Each sliding door of a machine tool has an upright pull bar, held off the door by a post near either end. Design the post. The bar is 32 mm wide and 18 mm thick, has a flat back, and ends 18 mm beyond the post's axis, where its corners are rounded to 14 mm. It has an M6 thread 14 mm deep on that axis, and the door, 4 mm thick there, has a 6.6 mm hole in line. A gloved hand needs at least 40 mm between door and bar. A raised frame on the door begins 26 mm to one side of the axis. An operator may jerk the bar with 200 N along the door's travel, across the bar, and all of it may fall on one post. Oil mist settles on everything. The yearly need is 160.

A length of extruded aluminium bar, sawn off and drilled through, gives both end faces and the hole with no further shaping. Painted black, it stands up to oil mist.

The post is 44 mm long. That clears a gloved hand, and with the door's 4 mm it lets a standard M6 × 60 screw from inside reach 12 mm into the bar's 14 mm thread. The 6.6 mm hole gives the screw free passage, so it clamps door, post and bar together.

Across the bar the post is 28 mm wide, 2 mm narrower than the bar on each side and 12 mm clear of the raised frame. A 200 N jerk at the bar's outer face, 62 mm from the door, tips the post about its edge and pulls the screw with 200 × 62 / 14 = 886 N, or 44 N/mm² in an M6. Along the bar the post measures 35 mm, which stops just short of the bar's end. The corners are rounded to 12 mm, which keeps them 0.5 mm inside the bar's outline. Rounded to only 6 mm, the two toward the bar's end would jut 1.6 mm past its 14 mm rounding, and a glove could catch on their sawn edges.

The part in CadQuery (millimetres):

```python
"""Handle post. Its axis is the Y axis; the door's face lies at y = 12, the bar's back at y = -32."""

import cadquery as cq

LEAF_Y = 14
HANDLE_Y = (-50, -32)
CLEARANCE = {3: 3.4, 4: 4.5, 5: 5.5, 6: 6.6, 8: 9, 10: 11, 12: 13.5, 16: 17.5}

result = (
    cq.Workplane("XZ", origin=(0, LEAF_Y - 2, 0))
    .rect(28, 35)
    .extrude(LEAF_Y - 2 - HANDLE_Y[1])
    .edges("|Y")
    .fillet(12)  # keeps the corners inside the bar's rounded end
    .faces("<Y")
    .workplane()
    .hole(CLEARANCE[6])
)
```
